Under the plate that carries a show rover's arm hangs the motor that slews it. This cover hides and guards it. Four a year, the same piece for the left and right arm.

Datum: the slew axis and the plate's underside; y points back to the chassis.

- Plate: 64 mm to each side and round in front; M4 threads at x ±53, y 53.
- Drive: radius 57.5 mm just under the plate, 48 below that. Its cable loop swings out to about 56 in front, and reaches 102 mm down.
- Chassis front: flat, at y 66.5, but for a screw head at x 0, 20 mm down, which stands 2.2 mm proud. A 7 mm cable comes out of it at x 0, 72 mm down, through a soft grommet 2 mm proud, and plugs into the drive.
- A trim piece is held by two 3.5 mm tapping screws, on the outer side only, at y 8, 12 and 32 mm down.
- A block on the chassis front begins 115 mm down; it can be unscrewed first.
- Must come off from below without disturbing the arm. Indoors, black, no load but knocks.

At four a year a printed PA12 cup needs no tool, and its bosses come free. The walls are 2.5 mm.

In plan it follows the plate: round in front at a 64 mm radius, square behind. It is 107 mm deep, so its floor clears the cable loop by about 2.5 mm and the block below by 8. The lower edge has a 3 mm chamfer.

The square rear corners hold the two screws outside the drive's radius. Each sits in a 14 mm column that runs the full depth. A key goes up its 9 mm bore, and the screw clamps the last 4 mm against the plate.

A slot in the back wall lets the cable in. It is 16 mm wide and runs from a round end, centred on the cable, to the open upper rim 72 mm above. The cable is plugged in behind the wall: with a closed hole, the cover couldn't come down past the cable, nor go on. The slot also makes room for the screw head on the chassis front, which an unbroken wall would clear by only 0.3 mm. Bosses for the trim stand behind both flat sides, though only one pair is used, so a single shape serves left and right.

The model, in CadQuery:

```python
"""Slew cover. z = 0 is the plate's upper face, 15 mm above its underside; sizes from 833 to 965 are heights above the floor."""

import cadquery as cq

CLEAR = {3: 3.4, 4: 4.5, 5: 5.5, 6: 6.6, 8: 9}
WALL = 2.5
WELL, WELL_BORE, WELL_FLOOR = 14, 9, 4  # a cover's sunk boss for an M4 button screw
TAPPING_PILOT = 2.7
TAPPING_BOSS = 9
FRAME_HIGH = 940
CABLE_HOLE = 16
FRONT_CABLE_Z = 868
SLEW_PLATE_T = 15
SLEW_PLATE_HALF = 64
SLEW_Z = FRAME_HIGH + SLEW_PLATE_T
SLEW_COVER_LOW, SLEW_COVER_SCREW = 833, 53
GUARD_Y, GUARD_SCREWS = 8, (908, 928)


def rounds(points, d, low, high, on="XY"):
    """Cylinders from low to high over a plane."""
    return cq.Workplane(on).workplane(offset=low).pushPoints(points).circle(d / 2).extrude(high - low)


def keyhole(r, z, high, edge):
    """A half circle on a straight foot, raised by high from z, its lower edges chamfered."""
    return (
        cq.Workplane("XY", origin=(0, 0, z))
        .moveTo(-r, 0)
        .threePointArc((0, -r), (r, 0))
        .lineTo(r, r)
        .lineTo(-r, r)
        .close()
        .extrude(high)
        .faces("<Z")
        .edges()
        .chamfer(edge)
    )


SLEW_COVER_SCREWS = [(x, SLEW_COVER_SCREW) for x in (-SLEW_COVER_SCREW, SLEW_COVER_SCREW)]

low, high, r = SLEW_COVER_LOW - SLEW_Z, -SLEW_PLATE_T, SLEW_PLATE_HALF
cover = keyhole(r, low, high - low, 3).cut(keyhole(r - WALL, low + WALL, high - low, 3 - 0.6 * WALL))

# Sunk screw bosses, from the face that they stand on to the cover's outside
cover = (
    cover.union(rounds(SLEW_COVER_SCREWS, WELL, low, high))
    .cut(rounds(SLEW_COVER_SCREWS, WELL_BORE, low, high - WELL_FLOOR))
    .cut(rounds(SLEW_COVER_SCREWS, CLEAR[4], low, high))
)

# the cable's slot, open to the upper rim, so that the cover passes the plugged-in cable
cover = cover.cut(
    cq.Workplane("XZ")
    .center(0, (FRONT_CABLE_Z - SLEW_Z) / 2)
    .slot2D(SLEW_Z - FRONT_CABLE_Z + CABLE_HOLE, CABLE_HOLE, 90)
    .extrude(-r)
)

# Bosses behind the side faces, with pilot holes for tapping screws
guard_points = [(GUARD_Y, z - SLEW_Z) for z in GUARD_SCREWS]
for side in (1, -1):
    face, back = side * r, side * (r - 10)
    cover = cover.union(rounds(guard_points, TAPPING_BOSS, face, back, on="YZ"))
    cover = cover.cut(rounds(guard_points, TAPPING_PILOT, face, back, on="YZ"))

result = cover
```
